Body of a palm-sized remote-control loader, 0.5 kg laden. Datum: floor under the rear axle; x forward, y left, z up, in mm.
- Axles: x 0 and 57.5, z 21; journals 15.7. Wheels start at y ±26; grooves in their backs, 15.7 to 21.6 across, reach y ±31.8.
- Arm pivots: 15.7, at x -8.5, z 59. Arms start at y ±25.4.
- Drive motors, 12 × 10 × 24: faces at y 13.2 (rear axle) and -13.2 (front), fitted from outside.
- Belts: y ±15 to ±19, backs 8.5 from the axles.
- Motor clamp on z 26: screws at x 48, y ±7, and x -13, y -13.1 and 2.9.
- Board on z 64: screws at x 17.8 and 63.8, y ±18.6.
- Cab and rear-cover hinge: x -1.5, z 80.5.
- Cab walls: inner faces y ±23, to snap shut.
- Wheel-well screws: x 28.75, z 36; the wells' undersides: z 43.4.
- On the motor clamp: counterweight, x -20 to -6, y -19.1 to 8.9; lift motor's seat, x -4 to 21.
- Rear cover: catches at the left wall, its barb's tip at x -10, z 37.2.
- Cab: stopped 59° open.
- Micro-USB plug: from the front, at y 3, z 50.
- Six motor leads, 1 mm: gathered at x 24.4, y -19.
- 60 a year.

One tub ties axles, arm pivots and cab hinge together, so the bores keep their distances without adjustment. It is printed in PLA, floor down. The side walls are 4 mm thick with outer faces at y ±25, which leaves the arms 0.4 mm.

The bores are 16 mm, because a motor 15.6 mm across its corners must pass through them. Their crowns are flattened to print lying. A 4 mm wall is a short bearing, so bosses of 20.6 mm run on into the wheels' grooves to y ±31.4 and make the bore 10.4 mm long.

Cradles inside hold the motors up to z 26, where the clamp closes them. Beside them, nests follow each belt's ends 0.4 mm from its back, so the belt stays in line with the bores while the shafts go in.

The board posts stand on sloped gussets, which print without support. Barbs on the front pair reach y ±23.4, so the cab's walls spring 0.4 mm over them.

The part in CadQuery (millimetres):

```python
"""Housing."""

from math import acos, asin, atan2, cos, degrees, dist, pi, radians, sin
import cadquery as cq

LEFT, RIGHT = 1, -1
HANDS = (RIGHT, LEFT)
UP = (True, True, False)
PLAY = 0.3  # between pieces that move
END_PLAY = 0.4  # along a shaft
PUSH = 0.2  # across a push fit
LEAD_IN = 0.4
PILOT_D = 1.6
CLEAR_D = 2.3
SINK = 1.8
SHORT = 8
WAVE_H = 0.4
WHEELBASE = 57.5
TYRE_D = 42
AXLE_Z = TYRE_D / 2
LIFT = (-8.5, 59)
HINGE = (-1.5, 80.5)  # of cab and rear cover
CAB_AJAR = 4
MOTOR_W, MOTOR_H, GEARBOX_L, CAN_L = 12, 10, 9, 15
MOTOR_L = GEARBOX_L + CAN_L
HALF, WALL, FLOOR, HOUSING_EDGE = 25, 4, 2, 0.6
INNER = HALF - WALL
BELLY_Z, REAR_X, FRONT_X, SILL_Z = 8.4, -25.5, 73, 34
KNUCKLE_R = 2.5
TOWER_TOP, TOWER_FOOT = (9.5, HINGE[1] + KNUCKLE_R), (14.3, 49.5)
SHOULDER, REAR_TOP, NOSE_TOP = (-15.8, 79.2), (REAR_X, 66.7), (68.5, 47.5)
NOSE = [(66, BELLY_Z), (FRONT_X, 17), (FRONT_X, 40), NOSE_TOP]
TAIL = [(REAR_X, 32), (-12, BELLY_Z)]
NOSE_WALL, TAIL_WALL = 2, 5.2
BORE_D = 16  # axles and arm pivots; it passes a gearmotor
AXLE_BOSS_D, AXLE_BOSS_Y = 20.6, 31.4  # carries each axle's bore on into its wheel, to under the tyre
HINGE_POCKET_W = 5.6
HINGE_BOSS = 3
CRADLE_Y, CRADLE_W, CRADLE_WALL = 13.6, 25, 2
MOTOR_Y = 13.2  # the drive motors' faces
RESTRAINT_Z = AXLE_Z + MOTOR_H / 2
RESTRAINT_W = 21
SCREW_REACH = 9.5
RESTRAINT_SCREWS = [(WHEELBASE - SCREW_REACH, y) for y in (-7, 7)]
POST_W, POST_Y = 5, (16.1, 21.4)  # board posts
LEAD_EYE, EYE_Z, EYE_SLOT = (24.4, -19), 48, (4.4, 2.6)  # gathers the motor leads clear of the sill and the belt
USB_NOTCH, USB_NOTCH_Z = 13, 45.4  # passes a micro-USB plug
WEIGHT = 14
WEIGHT_Y = -5.1
WEIGHT_PITCH = 16
WEIGHT_X = REAR_X + TAIL_WALL + PLAY + WEIGHT / 2
WEIGHT_SCREWS = [(WEIGHT_X, WEIGHT_Y + way * WEIGHT_PITCH / 2) for way in (-1, 1)]  # they hold the counterweight, and the motor clamp's tail under it
WELL_Z = 43.4
WELL_SCREW = (WHEELBASE / 2, 36)
LEDGE, LEDGE_L, LEDGE_X = 1.4, 12, 14  # the wells rest on these
WELL_BOSS = 2.6
CLIP_T = 1.4
CLIP_D = 19
GROOVE_Y = INNER - END_PLAY - CLIP_T  # the face that the clip bears on
BELT_PITCH = 5
PULLEY_TEETH = 10
BELT_BACK = 1
BELT_GUARD = 0.4  # from the belt's back to its nest: a third of a tooth's height, so that no tooth can climb out
NEST_Y = GROOVE_Y - END_PLAY - PLAY  # the nests end short of the clip of an axle that is pushed inward
PITCH_R = BELT_PITCH * PULLEY_TEETH / (2 * pi)
MODULE = 1
PINION_TEETH = 10
GEAR_TEETH = 44
PINION_DROP = 21
SEAT_W = 25
CAB_OPEN = 55
STAY_WEB = 7.3
STAY_R = 11.5
STAY_ANGLE = -104
STAY_LUG_X, STAY_LUG_Y, STAY_LUG_Z = 10, 15.2, (65, 77.5)  # the tower's lug, which meets the cab's stay and stops the open cab
BARB, BARB_L = [(22.7, 49), (23.4, 49.5), (23.4, 49.9), (22.2, 51.9)], 4  # (y, z) on the front posts; the cab's walls spring 0.4 over it and hold with 5 N
COVER_T = 3
LIP_H = 2
TONGUE_Y = 15.2
CATCH, CATCH_SLOPE, CATCH_H, CATCH_LAND = (-10, 37.2), 130, 0.75, 0.5  # the tip of the rear cover's barb, its face, and the ridge that it rides over
BOARD_X = 17.8
BOARD_Z = 64
BOARD_SCREWS = [(x, y) for x in (0, 46) for y in (-18.6, 18.6)]
BOARD_OUTLINE = [(-9, -18), (-2.9, -18), (-2.9, -21.4), (2.9, -21.4), (2.9, -18), (43.1, -18), (43.1, -21.4), (49, -21.4), (49, 21.4), (-2.9, 21.4), (-2.9, 8.5), (-9, 8.5)]
CONTROLLER_AT = (23.5, 3)


def polar(r, angle, about=(0, 0)):
    return about[0] + r * cos(radians(angle)), about[1] + r * sin(radians(angle))


def bearing(start, end):
    return degrees(atan2(end[1] - start[1], end[0] - start[0]))


def tangent(centre, r, point, way):
    """Where a line from the point touches the circle; way 1 lies counter-clockwise of the point."""
    return polar(r, bearing(centre, point) + way * degrees(acos(r / dist(centre, point))), centre)


def inset(points, by):
    """The corners of a counter-clockwise outline moved inward, by one distance for each edge."""
    corners = []
    for k, corner in enumerate(points):
        before, after = radians(bearing(points[k - 1], corner)), radians(bearing(corner, points[(k + 1) % len(points)]))
        a, b, turn = by[k - 1], by[k], sin(after - before)
        corners.append((corner[0] + (a * cos(after) - b * cos(before)) / turn, corner[1] + (a * sin(after) - b * sin(before)) / turn))
    return corners


def side(y):
    """The plane for a side outline; extrusions from it run to the right."""
    return cq.Workplane("XZ", origin=(0, y, 0))


def band(hand, near, far):
    """The plane from which an extrusion by far - near fills that band on one hand."""
    return side(max(hand * near, hand * far))


def rib(hand, points, x, length):
    """A (y, z) outline on one hand, extruded forward from x."""
    return cq.Workplane("YZ", origin=(x, 0, 0)).polyline([(hand * a, z) for a, z in points]).close().extrude(length)


def pilot(points, z):
    """Screw holes down from z."""
    return cq.Workplane("XY", origin=(0, 0, z)).pushPoints(points).circle(PILOT_D / 2).extrude(-SHORT)


GEAR_CENTRES = MODULE * (PINION_TEETH + GEAR_TEETH) / 2
MESH_ANGLE = -degrees(asin(PINION_DROP / GEAR_CENTRES))
LIFT_MOTOR = polar(GEAR_CENTRES, MESH_ANGLE, LIFT)

slope_start = tangent(HINGE, KNUCKLE_R, SHOULDER, -1)
floor, lip, tail, shelf = BELLY_Z + FLOOR, REAR_X + COVER_T, REAR_X + TAIL_WALL, -CLIP_D / 2 - END_PLAY
nose = inset([*TAIL, *NOSE, (REAR_X, NOSE_TOP[1])], [0, FLOOR, NOSE_WALL, NOSE_WALL, NOSE_WALL, 1.5, 0])[2:-1]
housing = (
    side(HALF)
    .polyline([slope_start, SHOULDER, REAR_TOP, *TAIL, *NOSE, TOWER_FOOT, TOWER_TOP, (HINGE[0], TOWER_TOP[1])])
    .threePointArc(polar(KNUCKLE_R, (90 + bearing(HINGE, slope_start)) / 2, HINGE), slope_start)
    .close()
    .extrude(2 * HALF)
    .faces("|Y")
    .edges()
    .chamfer(HOUSING_EDGE)
)

# the tub, open at the top and behind the towers, with a shelf in the tail; the cover shuts on the sill's lip
sill = [(REAR_X - 1, SILL_Z), (lip, SILL_Z), (lip, SILL_Z + LIP_H), (tail, SILL_Z + LIP_H)]
tub = [(tail, RESTRAINT_Z), (shelf, RESTRAINT_Z), (shelf, floor), *nose, (nose[-1][0], 90), (REAR_X - 1, 90), *sill]
housing = housing.cut(side(INNER).polyline(tub).close().extrude(2 * INNER))

# motor cradles, whose ends guide the belts
for start, end in ((shelf, 0), (WHEELBASE - CRADLE_W / 2, WHEELBASE)):
    housing = housing.union(
        cq.Workplane("XY", origin=(start, 0, floor))
        .box(end - start + MOTOR_W / 2 + CRADLE_WALL, 2 * CRADLE_Y, RESTRAINT_Z - floor, centered=(False, True, False))
    )
# a rib under the lift motor's seat
housing = housing.union(
    cq.Workplane("XY", origin=(LIFT_MOTOR[0] + SEAT_W / 2 - CRADLE_WALL, 0, floor))
    .box(CRADLE_WALL, RESTRAINT_W, RESTRAINT_Z - floor, centered=(False, True, False))
)

# nests, which hold each belt's ends in line with the bores
nest = PITCH_R + BELT_BACK / 2 + BELT_GUARD
for hand in HANDS:
    plane, depth = band(hand, CRADLE_Y, NEST_Y), NEST_Y - CRADLE_Y
    belt = plane.center(WHEELBASE / 2, AXLE_Z).slot2D(WHEELBASE + 2 * nest, 2 * nest).extrude(depth)
    above = (
        band(hand, CRADLE_Y, NEST_Y)
        .center(WHEELBASE / 2, AXLE_Z + nest / 2)
        .rect(WHEELBASE + 2 * nest, nest)
        .extrude(depth)
    )
    for outline in (
        [(shelf, floor), (0, floor), (0, RESTRAINT_Z), (shelf, RESTRAINT_Z)],
        [(WHEELBASE, floor), *nose[:2], (nose[1][0], AXLE_Z), (WHEELBASE, AXLE_Z)],
    ):
        housing = housing.union(
            band(hand, CRADLE_Y, NEST_Y).polyline(outline).close().extrude(depth).cut(belt).cut(above)
        )

# keeper for the rear cover's catch
foot = (shelf, CATCH[1] - PLAY)
crest = polar((PLAY + CATCH_H) / sin(radians(CATCH_SLOPE)), CATCH_SLOPE, foot)
housing = housing.union(
    band(LEFT, TONGUE_Y, INNER)
    .polyline([(tail, RESTRAINT_Z), (shelf, RESTRAINT_Z), foot, crest, (crest[0] - CATCH_LAND, crest[1]), sill[-1]])
    .close()
    .extrude(INNER - TONGUE_Y)
)
housing = housing.cut(
    cq.Workplane("XY", origin=(FRONT_X, CONTROLLER_AT[1], USB_NOTCH_Z)).box(20, USB_NOTCH, 5, centered=UP)
)

# N20 pockets, with a step that stops the can; the motors find their own line in them
for x, hand in ((0, LEFT), (WHEELBASE, RIGHT)):
    housing = housing.cut(
        cq.Workplane("XY", origin=(x, hand * (MOTOR_Y - MOTOR_L + 15), RESTRAINT_Z - MOTOR_H))
        .box(MOTOR_W + PUSH, 30, MOTOR_H, centered=UP)
    ).cut(
        cq.Workplane("XY", origin=(x, 0, RESTRAINT_Z - (MOTOR_H - 2)))
        .box(MOTOR_W + PUSH, 2 * CRADLE_Y, MOTOR_H - 2, centered=UP)
    )
housing = housing.cut(pilot(RESTRAINT_SCREWS + WEIGHT_SCREWS, RESTRAINT_Z))

# board posts, on gussets
post = [(POST_Y[0], 46), (INNER, 40), (POST_Y[1], 40), (POST_Y[1], BOARD_Z), (POST_Y[0], BOARD_Z)]
for x, y in BOARD_SCREWS:
    hand = LEFT if y > 0 else RIGHT
    housing = housing.union(rib(hand, post, BOARD_X + x - POST_W / 2, POST_W))
    housing = housing.cut(pilot([(BOARD_X + x, y)], BOARD_Z))

# the lead eye, which runs on from the right rear post
eye = [(INNER, 40), (POST_Y[0], 46), (POST_Y[0], EYE_Z), (INNER, EYE_Z)]
housing = housing.union(rib(RIGHT, eye, BOARD_X, LEAD_EYE[0] - BOARD_X + EYE_SLOT[0] / 2 + 2))
housing = housing.cut(cq.Workplane("XY", origin=(*LEAD_EYE, EYE_Z - 8)).box(*EYE_SLOT, 8, centered=UP))

for hand in HANDS:
    ledge = [(HALF, WELL_Z - LEDGE), (HALF + LEDGE, WELL_Z), (HALF, WELL_Z)]
    for x in (-LEDGE_X, LEDGE_X):
        housing = housing.union(rib(hand, ledge, WELL_SCREW[0] + x - LEDGE_L / 2, LEDGE_L))

    # screw bosses, on gussets
    for (x, z), reach in ((HINGE, HINGE_BOSS), (WELL_SCREW, WELL_BOSS)):
        gusset = [(INNER - reach, z - KNUCKLE_R), (INNER, z - KNUCKLE_R - reach), (INNER, z), (INNER - reach, z)]
        housing = housing.union(rib(hand, gusset, x - KNUCKLE_R, 2 * KNUCKLE_R))
        housing = housing.union(band(hand, INNER - reach, INNER).moveTo(x, z).circle(KNUCKLE_R).extrude(reach))

    # pocket for the hinge screw's head and washer
    housing = housing.cut(
        band(hand, HALF - SINK - WAVE_H, HALF).moveTo(*HINGE).circle(HINGE_POCKET_W / 2).extrude(SINK + WAVE_H)
    ).cut(
        band(hand, HALF - SINK - WAVE_H, HALF)
        .moveTo(HINGE[0], HINGE[1] + HINGE_POCKET_W / 2)
        .rect(HINGE_POCKET_W, HINGE_POCKET_W)
        .extrude(SINK + WAVE_H)
    )
    housing = housing.cut(
        band(hand, INNER - HINGE_BOSS, HALF)
        .moveTo(*HINGE)
        .circle(CLEAR_D / 2)
        .moveTo(*WELL_SCREW)
        .circle(PILOT_D / 2)
        .extrude(WALL + HINGE_BOSS)
    )

    # barb for the cab
    barb = [(INNER, WELL_Z), (BARB[0][0], WELL_Z), *BARB, (INNER, BARB[-1][1])]
    housing = housing.union(rib(hand, barb, BOARD_X + BOARD_SCREWS[-1][0] - POST_W / 2, BARB_L))

    # lug for the cab's stay, sloped underneath to print
    near, far = (polar(r, STAY_ANGLE + CAB_AJAR + CAB_OPEN, HINGE) for r in (STAY_WEB + 2 * PLAY, STAY_R + 2 * PLAY))
    low, high = STAY_LUG_Z
    housing = housing.union(
        band(hand, STAY_LUG_Y, INNER)
        .polyline([near, far, (far[0], low), (STAY_LUG_X, low), (STAY_LUG_X, high), (near[0] + high - near[1], high)])
        .close()
        .extrude(INNER - STAY_LUG_Y)
    )
    slope = [(STAY_LUG_Y, low), (INNER, low), (STAY_LUG_Y, low + INNER - STAY_LUG_Y)]
    housing = housing.cut(rib(hand, slope, far[0], STAY_LUG_X - far[0]))

    # axle bosses
    for x in (0, WHEELBASE):
        housing = housing.union(
            band(hand, HALF, AXLE_BOSS_Y).moveTo(x, AXLE_Z).circle(AXLE_BOSS_D / 2).extrude(AXLE_BOSS_Y - HALF)
        )
        lead_in = cq.Solid.makeCone(
            BORE_D / 2 + LEAD_IN,
            BORE_D / 2 - LEAD_IN,
            2 * LEAD_IN,
            pnt=cq.Vector(x, hand * AXLE_BOSS_Y, AXLE_Z),
            dir=cq.Vector(0, -hand, 0),
        )
        housing = housing.cut(cq.Workplane(obj=lead_in))

    # running bores, their crowns flattened to print lying
    crown = BORE_D / 2 / cos(radians(22.5))
    for centre in ((0, AXLE_Z), (WHEELBASE, AXLE_Z), LIFT):
        housing = housing.cut(
            band(hand, INNER, AXLE_BOSS_Y)
            .moveTo(*polar(BORE_D / 2, 45, centre))
            .lineTo(*polar(crown, 67.5, centre))
            .lineTo(*polar(crown, 112.5, centre))
            .lineTo(*polar(BORE_D / 2, 135, centre))
            .threePointArc(polar(BORE_D / 2, 270, centre), polar(BORE_D / 2, 45, centre))
            .close()
            .extrude(AXLE_BOSS_Y - INNER)
        )

# the board's tail comes down past the lugs
housing = housing.cut(
    cq.Workplane("XY", origin=(BOARD_X + BOARD_OUTLINE[0][0] - PLAY, 0, BOARD_Z))
    .box(POST_W, 2 * (PLAY - BOARD_OUTLINE[0][1]), HINGE[1] - BOARD_Z, centered=(False, True, False))
)

result = housing
```
